- Last gear and output shaft of a toy gear motor, 75 rpm.
- Datum: shaft axis and case front face; "in" is behind it, "out" before it.
- Pinion: glass-filled nylon, 7 teeth, module 0.7, 25 degrees, shift +0.2, tip 6.45 mm, 11.25 mm away, 5.15 to 1.2 in. Ratio 25:7. Its own wheel lies behind 5.15 in.
- Bearing: 5.65 mm hole, 1.85 in to 0.6 out. Its inner end, on a boss up to 8.4 mm across, is the outward stop; play 0.2. Case wall at 1.0 in.
- Tail: 2 mm steel pin, front end 0.7 out. It carries inward thrust, turns with the shaft, and bears a 5.8 mm pinion ending 4.15 in; play 0.2.
- Road wheel: 5.4 mm bore, flats 3.7 apart, to 8.8 out, 2 mm tapping screw.
- Loads: 0.29 N m at stall, 5 N sideways, 50 N inward.
- 300,000 a year.

Gear, journal and flatted seat are one acetal moulding, so no shaft has to be cut or joined. At stall the seat sees about 19 MPa in shear at half length, where the flats are 3.7 mm apart.

The seat must have draft to leave the mould. It tapers by 0.6 degrees a side and has its nominal 5.4 and 3.7 mm at half length. A wheel starts easily and is pressed over the inner half, which is up to 0.1 mm oversize. A 1.6 mm hole, 6.8 mm deep, takes the screw.

The 25-tooth wheel has a 3.3 mm face for the 33 N of a stall. Both sides are cored 0.7 mm deep. The inner recess takes the neighbouring pinion's end and the three gates; the outer one takes the bearing's stop.

The steel tail is pressed 4.65 mm deep into a hexagon 1.90 mm across flats, until it bottoms. The 50 N push then goes straight into the pin and doesn't rely on the press fit.

The model, in CadQuery:

```python
"""Output gear. z = 0 is the wheel's inner face, 4.65 mm in, and +z points out.
PIN_LEVEL, PIN_TOP and OUTPUT_LEVEL are heights over the case's seam, which lies 9.4 mm in."""

import math
import cadquery as cq


class Teeth:
    def __init__(self, count, module, pressure_angle, shift, tip_d, foot_d):
        self.count = count
        self.module = module
        self.pressure_angle = pressure_angle
        self.shift = shift
        self.tip_d = tip_d
        self.foot_d = foot_d  # at foot_d the flanks run into a full round root


LAST_WHEEL = Teeth(25, 0.7, 25, -0.13, 18.8, 16.4)
BACKLASH = 0.1
PIN_D = 2
PIN_L = 18
PIN_LEVEL = -7.9  # the tail pin stands on the floor of its socket; this end is the shaft's thrust bearing
PIN_TOP = PIN_LEVEL + PIN_L
PRESS_FLATS = PIN_D - 0.1
LEAD_IN = 0.3
OUTPUT_LEVEL, OUTPUT_FACE = 4.75, 3.3
RIM_D, CORING = 12, 0.7  # the wheel is cored inside its rim, and its gates lie in the coring
SHAFT_D, SHAFT_FLATS, SHAFT_OUT = 5.4, 3.7, 8.8
SHAFT_HOLE_D, SHAFT_HOLE_DEPTH = 1.6, 6.8  # for the wheel's 2 mm tapping screw
SHAFT_ANGLE = -45
JOURNAL_D = 5.5
CASE_T = 18.8
FINE_DRAFT = 0.6
HALF_T = CASE_T / 2
RING_H = 0.6


def tan(degrees):
    return math.tan(math.radians(degrees))


def polar(radius, angle):
    return radius * math.cos(angle), radius * math.sin(angle)


def flatted(d, flats, level):
    """A circle with two flats that face y."""
    r, y = d / 2, flats / 2
    x = math.sqrt(r**2 - y**2)
    return (
        cq.Workplane("XY", origin=(0, 0, level))
        .moveTo(-x, -y)
        .lineTo(x, -y)
        .threePointArc((r, 0), (x, y))
        .lineTo(-x, y)
        .threePointArc((-r, 0), (-x, -y))
        .close()
    )


def bore(d, low, high):
    """The room of a round hole along z, drafted so that it widens upward from d."""
    r_low, r_high = d / 2, d / 2 + (high - low) * tan(FINE_DRAFT)
    return (
        cq.Workplane("XZ")
        .polyline([(0, low), (r_low, low), (r_high, high), (0, high)])
        .close()
        .revolve(360, (0, 0, 0), (0, 1, 0))
    )


def press_seat(depth, flats=PRESS_FLATS):
    """The room of a hexagonal seat for a 2 mm pin, with a lead-in at its mouth on z = 0."""
    mouth = cq.Solid.makeCone(PIN_D / 2 + LEAD_IN, PIN_D / 2 - LEAD_IN, 2 * LEAD_IN)
    corners_d = flats / math.cos(math.radians(30))
    return cq.Workplane("XY").polygon(6, corners_d).extrude(depth).union(cq.Workplane(obj=mouth))


def base_radius(teeth):
    return teeth.module * teeth.count / 2 * math.cos(math.radians(teeth.pressure_angle))


def flank_angle(teeth, radius):
    """The pressure angle at this radius."""
    return math.acos(base_radius(teeth) / radius)


def half_tooth_angle(teeth, radius):
    """Half the angle that an involute tooth takes up at this radius."""
    alpha, local = math.radians(teeth.pressure_angle), flank_angle(teeth, radius)
    thickness = teeth.module * (math.pi / 2 + 2 * teeth.shift * math.tan(alpha)) - BACKLASH / 2
    return thickness / (teeth.module * teeth.count) + (math.tan(alpha) - alpha) - (math.tan(local) - local)


def root_radius(teeth):
    """The bottom of the arc that joins two flanks at a tangent."""
    foot_r = teeth.foot_d / 2
    gap = math.pi / teeth.count - half_tooth_angle(teeth, foot_r)
    lean = gap + flank_angle(teeth, foot_r)
    return foot_r * (math.cos(gap) - math.sin(gap) * (1 - math.sin(lean)) / math.cos(lean))


def toothed(teeth, gap_at):
    """A spur gear's outline. A gap points at the angle given."""
    foot_r, tip_r = teeth.foot_d / 2, teeth.tip_d / 2
    radii = [foot_r + (tip_r - foot_r) * (k / 4) ** 1.5 for k in range(5)]
    flank = [(r, half_tooth_angle(teeth, r)) for r in radii]
    foot, step = flank[0][1], 2 * math.pi / teeth.count
    first = math.radians(gap_at) + step / 2
    outline = cq.Workplane("XY").moveTo(*polar(foot_r, first - foot))
    for at in (first + k * step for k in range(teeth.count)):
        rising = [polar(r, at - half) for r, half in flank]
        falling = [polar(r, at + half) for r, half in reversed(flank)]
        outline = (
            outline.spline(rising[1:], includeCurrent=True)
            .threePointArc(polar(tip_r, at), falling[0])
            .spline(falling[1:], includeCurrent=True)
            .threePointArc(polar(root_radius(teeth), at + step / 2), polar(foot_r, at + step - foot))
        )
    return outline.close()


def coring(hub_d=0):
    """The room that is cored out of a wheel's side, from z = 0 upward, between its rim and a hub."""
    outline = cq.Workplane("XY").circle(RIM_D / 2)
    if hub_d:
        outline = outline.circle(hub_d / 2)
    return outline.extrude(CORING).faces(">Z").edges().fillet(LEAD_IN)


def tail_seat():
    """The room of the tail pin in the output gear, which is pressed on until the pin bottoms."""
    return press_seat(PIN_TOP - OUTPUT_LEVEL - CORING).translate((0, 0, CORING))


journal, height = HALF_T + RING_H - OUTPUT_LEVEL, HALF_T + SHAFT_OUT - OUTPUT_LEVEL
shaft = flatted(JOURNAL_D, SHAFT_FLATS + JOURNAL_D - SHAFT_D, journal).extrude(height - journal, taper=FINE_DRAFT)

result = (
    toothed(LAST_WHEEL, gap_at=180 - SHAFT_ANGLE)
    .extrude(OUTPUT_FACE)
    .union(cq.Workplane("XY").circle(JOURNAL_D / 2).extrude(journal))
    .cut(coring())
    .cut(coring(JOURNAL_D).rotate((0, 0, 0), (1, 0, 0), 180).translate((0, 0, OUTPUT_FACE)))
    .union(shaft)
    .faces(">Z")
    .edges()
    .chamfer(LEAD_IN)
    .cut(bore(SHAFT_HOLE_D, height - SHAFT_HOLE_DEPTH, height))
    .cut(tail_seat())
)
```
